A shock's 10 mm piston rod needs guiding where it leaves the shock's body, and its piston, 13.9 mm across and 6 mm long with a rubber ring, needs a bore to slide in; this part does both and closes the body. The body's upper end is the datum: inside it has an M18 × 1 thread to 21.5 mm depth and a 16.9 mm bore to 30 mm. The piston's lower end travels down to 27.5 mm depth, and its top must be caught softly, by a washer 1.5 mm thick, at 1.1 mm above the datum, with up to 490 N. A spring of 25 mm bore surrounds everything, an upper seat comes down to 39 mm above the datum, and grease and dust are present. 1,200 a year.

Rod and piston are one piece, so their two guides must be in line, or they bind. I make both in one part and cut both bores in one chucking.

The lower bore is 14 mm and reaches 29.5 mm down, past the piston's lowest point. Its sleeve is 16.6 mm outside, a wall of 1.3 mm, and clears the body's bore. The upper bore is 12 mm and takes a dry bush, 8 mm long, for the rod. The step between the two, about 2.6 mm above the datum, backs the rebound washer. On its 41 mm² the 490 N make 12 MPa.

The M18 × 1 thread has a relief under the head, so that the shoulder seats. The head is a 21 mm hexagon with its corners turned to 23 mm, which leaves the spring 1 mm a side. A 17 mm boss above gives the bush its length. I use 6061, turned from bar and hard anodised, because the piston's ring rubs on it.

The model, in CadQuery:

```python
"""Shock cap."""

import math
import cadquery as cq

WHEEL_D = 125
AXLE_Z = WHEEL_D / 2
PIVOT_X = -110  # the arms' pivot, level with the axle
SWING = 2.6  # degrees each way: 5 mm at the wheel
ROD_X, ROD_Y = 109.5, -30.5  # the tie rod, from the axle
SHOCK_L = 125
SHOCK_LEAN = 9
TOP_X = ROD_X - SHOCK_L * math.sin(math.radians(SHOCK_LEAN))
TOP_Z = AXLE_Z + ROD_Y + SHOCK_L * math.cos(math.radians(SHOCK_LEAN))


def shock_length(swing):
    """Between the eyes, with the wheel end of the arms raised by swing degrees."""
    a, x, z = math.radians(swing), ROD_X - PIVOT_X, ROD_Y
    return math.hypot(PIVOT_X + x * math.cos(a) - z * math.sin(a) - TOP_X, AXLE_Z + x * math.sin(a) + z * math.cos(a) - TOP_Z)


DROOP = shock_length(-SWING) - SHOCK_L
BODY_NECK = 16
BODY_TOP = 48
BODY_FLOOR = BODY_NECK + 2
CAP_THREAD = 18
CAP_THREAD_L = 21
CYLINDER, PISTON_L, STROKE = 14, 6, 15.5  # the piston runs in the cap's sleeve, and at its lowest stays 2.5 mm clear of the body's floor
PISTON_TOP = BODY_FLOOR + STROKE + PISTON_L
REBOUND_T = 1.5
CAP_D = 23
CAP_FLATS = 21
CAP_H = 8
CAP_BOSS = 11
CAP_SLEEVE, CAP_LOW, CAP_STEP = 16.6, BODY_FLOOR + 0.5 - BODY_TOP, PISTON_TOP + DROOP + REBOUND_T - BODY_TOP
GUIDE_D = 12
CAP_RELIEF = (CAP_SLEEVE, -2, 0)  # diameter, from, to

# half the section, with the radius along x
cap = (
    cq.Workplane("XZ")
    .moveTo(CYLINDER / 2 + 0.6, CAP_LOW)
    .lineTo(CAP_SLEEVE / 2 - 0.2, CAP_LOW)
    .lineTo(CAP_SLEEVE / 2, CAP_LOW + 0.2)
    .lineTo(CAP_SLEEVE / 2, -CAP_THREAD_L)
    .lineTo(CAP_THREAD / 2, 0.7 - CAP_THREAD_L)
    .lineTo(CAP_THREAD / 2, 0)
    .lineTo(CAP_D / 2, 0)
    .lineTo(CAP_D / 2, CAP_H - 1)
    .lineTo(CAP_D / 2 - 1, CAP_H)
    .lineTo(17 / 2, CAP_H)
    .lineTo(17 / 2, CAP_BOSS - 1)
    .tangentArcPoint((17 / 2 - 1, CAP_BOSS), relative=False)
    .lineTo(GUIDE_D / 2 + 0.3, CAP_BOSS)
    .lineTo(GUIDE_D / 2, CAP_BOSS - 0.3)
    .lineTo(GUIDE_D / 2, CAP_STEP)
    .lineTo(CYLINDER / 2, CAP_STEP)
    .lineTo(CYLINDER / 2, CAP_LOW + 0.6)
    .close()
    .revolve(360, (0, 0, 0), (0, 1, 0))
)

relief_d, relief_low, relief_high = CAP_RELIEF
relief = (
    cq.Workplane("XY", origin=(0, 0, relief_low))
    .circle(CAP_D)
    .circle(relief_d / 2)
    .extrude(relief_high - relief_low)
)
cap_hexagon = (
    cq.Workplane("XY")
    .polygon(6, CAP_FLATS / math.cos(math.radians(30)))
    .extrude(-CAP_LOW, both=True)
)

result = cap.cut(relief).intersect(cap_hexagon)
```
